Design the case for a 24 V battery that the operator lifts off a mast by hand; 60 a year, outdoors, IP54. A separate lid closes one whole side.

The pack is 91 x 91 x 364 mm and weighs 6.8 kg. Above it stand a contactor and a fuse, each 54 mm long with two holes 44 mm apart, on four small standoffs.

Measure from the bottom end, the front wall, and the back, which is the side opposite the lid. The box hangs by an M5 stud on the back, 368 mm up and 50 mm from the front. A second M5 stud sits on the front wall, 38 mm up and 27 mm from the back. Two M5 screws through the back hold the pack, 118 and 328 mm up and 90 mm from the front. A channel for the leads runs down the pack's front, 17 mm deep and 20 mm wide, with its middle 53 mm from the back. The bottom end takes, in line with it, a connector with a 14 mm lead and two M4 screws 52 mm apart. The top end takes a key switch (22.3 mm hole), a fuse holder (12.2 mm) and a carrying handle with two M4 screws 44 mm apart.

A drawn or moulded case would need a tool that 60 a year can't pay for. This one is a tray of 1.5 mm DC01, laser-cut and folded up on four sides. DC01 takes the tight folds without cracking.

It measures 100 x 448 mm and is 100 mm deep. That leaves 3 mm beside the pack and 2.5 mm between the pack and the rim. The length above the pack holds contactor and fuse, with the fuse holder's body between them. The key switch's body, 36 mm across, is too wide for that 34 mm gap and lies nearer the lid.

The walls meet at the corners but aren't welded, and the folds leave an open notch, 4 mm square and 5 mm high, at each corner of the back. A bead of sealant has to close each corner, notch included, for IP54. The rim is plain and flat for the lid's gasket.

Sheet this thin can't hold a thread. The holes for studs, connector, handle and lid are therefore sized for clinched nuts: 6.4 mm for M5 and 5.4 mm for M4. The lid's four holes lie in the long side walls, 11 mm below the rim. The hanging stud's hole is midway across the back, in line with the pack's middle. The mast leans, so that stud alone would let the box swing; the one on the front wall holds its foot to the mast.

The model, in FreeCAD:

```python
"""Battery box. N in a name stands for x, toward the front wall, and U for y, up the box.
The front wall lies at x = 8, the bottom end at y = 112 and the back on z = 0; the box opens toward -z."""

import math
import FreeCAD as App
import Part
from FreeCAD import Vector

LINK_D = 14
CLINCH = {4: (5.4, 7.9, 2), 5: (6.4, 8.7, 2)}  # hole, body and height of self-clinching nuts
BOX_N = (-92, 8)
BOX_U = (112, 560)
BOX_T = 1.5
BATTERY_BOX_D = 100
PACK_SCREWS, LID_SCREWS_U = ((-82, 230), (-82, 440)), (150, 530)
HANGER_AT, FOOT_STUD_AT = (-42, 480), (150, 27)  # the studs: x, y on the back, and y, distance from the back on the front wall
BAIL_AT = (-12, 50)
BAIL_SCREWS = 44
ISOLATOR_N, ISOLATOR_DEEP, PILOT_FUSE_AT, PLUG_N, PLUG_DEEP, PLUG_HOLES = -55, 78, (-53, 25), -5, 53, 52
CONTACTOR_N = -16
FUSE_N = -78
SWITCHGEAR_U = 515
SWITCHGEAR_HOLES = 44
STANDOFF_D = 4.2

X, Y, Z = Vector(1, 0, 0), Vector(0, 1, 0), Vector(0, 0, 1)
SIDES = (-1, 1)  # left, right
CLEAR = {3: 3.4, 4: 4.5, 5: 5.5, 6: 6.6, 8: 9, 10: 11}
LID_SCREW_DEEP = 11


def folded(corner, across, width, depth, t):
    """The section of a sheet of thickness t with a wall folded toward -z at each end; the bends' inside radius is t."""
    def at(a, d):
        return corner + across * a - Z * d

    def line(a, b):
        return Part.LineSegment(at(*a), at(*b)).toShape()

    def arc(a, b, c):
        return Part.Arc(at(*a), at(*b), at(*c)).toShape()

    r, w = 2 * t, width
    outer, inner = r * math.sqrt(0.5), t * math.sqrt(0.5)
    return Part.Face(Part.Wire([
        line((0, depth), (0, r)),
        arc((0, r), (r - outer, r - outer), (r, 0)),
        line((r, 0), (w - r, 0)),
        arc((w - r, 0), (w - r + outer, r - outer), (w, r)),
        line((w, r), (w, depth)),
        line((w, depth), (w - t, depth)),
        line((w - t, depth), (w - t, r)),
        arc((w - t, r), (w - r + inner, r - inner), (w - r, t)),
        line((w - r, t), (r, t)),
        arc((r, t), (r - inner, r - inner), (t, r)),
        line((t, r), (t, depth)),
        line((t, depth), (0, depth)),
    ]))


def drill(at, along, d, depth):
    """The cylinder that cuts a hole from a face."""
    return Part.makeCylinder(d / 2, depth, Vector(*at), along)


def block(x, y, z):
    return Part.makeBox(abs(x[1] - x[0]), abs(y[1] - y[0]), abs(z[1] - z[0]), Vector(min(x), min(y), min(z)))


def tray(across, along, depth):
    """A box of four folded walls that opens toward -z."""
    (n0, n1), (u0, u1), bend = across, along, 2 * BOX_T
    long_walls = folded(Vector(n0, u0 + bend + 1, 0), X, n1 - n0, depth, BOX_T).extrude(Y * (u1 - u0 - 2 * bend - 2))
    end_walls = folded(Vector(n0 + bend + 1, u0, 0), Y, u1 - u0, depth, BOX_T).extrude(X * (n1 - n0 - 2 * bend - 2))
    high = (-(bend + 2), -depth)
    corners = []
    for n, way in ((n0, 1), (n1, -1)):  # the walls close the corners
        corners.append(block((n, n + way * BOX_T), along, high))
    for u, way in ((u0, 1), (u1, -1)):
        corners.append(block((n0 + BOX_T + 0.2, n1 - BOX_T - 0.2), (u, u + way * BOX_T), high))
    return long_walls.multiFuse([end_walls] + corners).removeSplitter()


SWITCHGEAR_SCREWS = [(n, SWITCHGEAR_U + side * SWITCHGEAR_HOLES / 2) for n in (CONTACTOR_N, FUSE_N) for side in SIDES]

box = tray(BOX_N, BOX_U, BATTERY_BOX_D)
holes = []
for n, way in zip(BOX_N, (X, -X)):
    for u in LID_SCREWS_U:
        holes.append(drill((n, u, LID_SCREW_DEEP - BATTERY_BOX_D), way, CLINCH[4][0], BOX_T))
for centres, d in ((SWITCHGEAR_SCREWS, STANDOFF_D), (PACK_SCREWS, CLEAR[5]), ([HANGER_AT], CLINCH[5][0])):
    for at in centres:
        holes.append(drill((*at, 0), -Z, d, BOX_T))
holes.append(drill((BOX_N[1], FOOT_STUD_AT[0], -FOOT_STUD_AT[1]), -X, CLINCH[5][0], BOX_T))
holes.append(drill((ISOLATOR_N, BOX_U[1], -ISOLATOR_DEEP), -Y, 22.3, BOX_T))
holes.append(drill((PILOT_FUSE_AT[0], BOX_U[1], -PILOT_FUSE_AT[1]), -Y, 12.2, BOX_T))
holes.append(drill((PLUG_N, BOX_U[0], -PLUG_DEEP), Y, LINK_D + 1, BOX_T))
for side in SIDES:
    holes.append(drill((PLUG_N, BOX_U[0], side * PLUG_HOLES / 2 - PLUG_DEEP), Y, CLINCH[4][0], BOX_T))
    holes.append(drill((BAIL_AT[0], BOX_U[1], side * BAIL_SCREWS / 2 - BAIL_AT[1]), -Y, CLINCH[4][0], BOX_T))

result = box.cut(holes)
Part.show(result)
```
